A robot's knee servo is held between two thigh plates. The plates stand 38 mm apart, but the servo's case is only 34 mm thick and sits midway, so something must fill the gap on each side. That is your part.

Measured from the lift axis along the thigh, two fixing points lie at x = 48 mm, y = ±11 mm. A hollow dowel, 4.45 mm across, passes through each point from plate to case, with an M2.5 screw inside it that clamps the stack. The case is 28.5 mm wide there. The dowels take the shear, up to 90 N each. Your part must carry the clamping force and keep the plate from rocking on the case. Quantity: 60 a year.

Each gap is (38 - 34) / 2 = 2 mm, a stock sheet thickness. So the part is cut by laser from 2 mm 5052-H32, and its faces need no machining.

Two loose washers would fill the gap, but they would support the plate only round the screws and could get lost in assembly. One bar across the case holds both points and gives the plate a broad seat. It is 30 mm long, a little more than the case's 28.5 mm, and 8 mm wide.

The ends are half-round about the holes, so the wall is an even 1.7 mm there. The holes are 4.6 mm, which leaves 0.15 mm of play on the dowel: the spacer only fills the gap, and location is left to plate and case.

The part in CadQuery (millimetres):

```python
"""Thigh spacer. Fills the gap between the knee servo's case and the thigh plate, across the whole width of the case."""

import cadquery as cq

FEMUR = 80             # lift axis to knee axis
SPAN = 38              # between the thigh plates
CASE = 34
CASE_HOLE_X, CASE_HOLE_Y = (-32, 8), 11
CASE_PILOT_D = 4.5
THIGH_END = 4
THIGH_SCREW_X = FEMUR + CASE_HOLE_X[0]
SPACER_HOLE = CASE_PILOT_D + 0.1
THIGH_HOLES = [(THIGH_SCREW_X, side * CASE_HOLE_Y) for side in (-1, 1)]

spacer = (
    cq.Workplane("XY")
    .center(THIGH_SCREW_X, 0)
    .slot2D(2 * CASE_HOLE_Y + 2 * THIGH_END, 2 * THIGH_END, 90)
    .extrude((SPAN - CASE) / 2)
    .cut(
        cq.Workplane("XY")
        .pushPoints(THIGH_HOLES)
        .circle(SPACER_HOLE / 2)
        .extrude((SPAN - CASE) / 2)
    )
)

result = spacer
```
